Job: a sliding bearing for the ends of two heavy rolls in a hand-driven sheet bender. The same piece should serve at both ends of both rolls.

Datum is the roll's end face, with distances outward. The roll's journal is 21.94 mm in diameter and at least 51 mm long. The frame's inner face is at 7 mm and its outer face at 52 mm. Through it runs a slot 32 mm wide, with 44 mm of height for the bush beyond its travel. Around the slot the inner face has a recess 52 mm wide, 2 mm deep at one roll and 3.5 mm at the other.

From below, either a 40° wedge or the flat end of a screw lifts the bush. Up to 1100 N, hand speed, dust, oil from a can. The bush also keeps the roll off the frame endwise. 2400 a year.

A slow, oiled bearing at 1100/(22 × 51) = 1.0 MPa doesn't need bronze. Grey iron bar runs well against steel and costs less, which counts at 2400 a year. The bush is turned, bored 22 mm, milled and tumbled.

It is 44 mm round and 51 mm long. Two flats, 31.9 mm apart, slide in the slot with 0.1 mm of play and stop it turning; 5 mm of wall is left beside the bore. The top and bottom stay round, so the same underside meets a wedge or a screw end.

The flats stop 8.5 mm short of the inner end. That leaves a full collar between roll and frame, with 0.25 mm of end play on each side in the shallower recess.

Two 3 mm oil holes enter the collar 3.5 mm from its face, outside the frame. They lie 45° to either side of upright, so one faces the same way whichever end the bush is fitted to.

The model, in FreeCAD:

```python
"""Support bush. z = 0 is the collar's face, 0.25 mm out from the roll's end face; z runs outward, y up."""

import math

import FreeCAD as App
import Part
from FreeCAD import Vector

JOURNAL_D = 22
OIL_D, OIL_IN = 3, 3.5  # OIL_IN, from the collar's face, keeps the oil holes outside the frame
SLOT_W = 32
BUSH_D = 44
BUSH_L = 51
COLLAR = 8.5
SLIDE_PLAY = 0.1
BUSH_OIL = (45, 135)  # two holes in the collar, so that one lies open at either end of a roll

bush = Part.makeCylinder(BUSH_D / 2, BUSH_L)
rims = [e for e in bush.Edges if isinstance(e.Curve, Part.Circle)]
bush = bush.makeChamfer(0.5, rims)
bush = bush.cut(Part.makeCylinder(JOURNAL_D / 2, BUSH_L))

flat_x = (SLOT_W - SLIDE_PLAY) / 2
for x in (flat_x, -flat_x - BUSH_D):
    flat = Part.makeBox(BUSH_D, BUSH_D, BUSH_L, Vector(x, -BUSH_D / 2, COLLAR))
    bush = bush.cut(flat)

for angle in BUSH_OIL:
    a = math.radians(angle)
    radial = Vector(math.cos(a), math.sin(a), 0)
    bush = bush.cut(Part.makeCylinder(OIL_D / 2, BUSH_D, Vector(0, 0, OIL_IN), radial))

result = bush
Part.show(result)
```
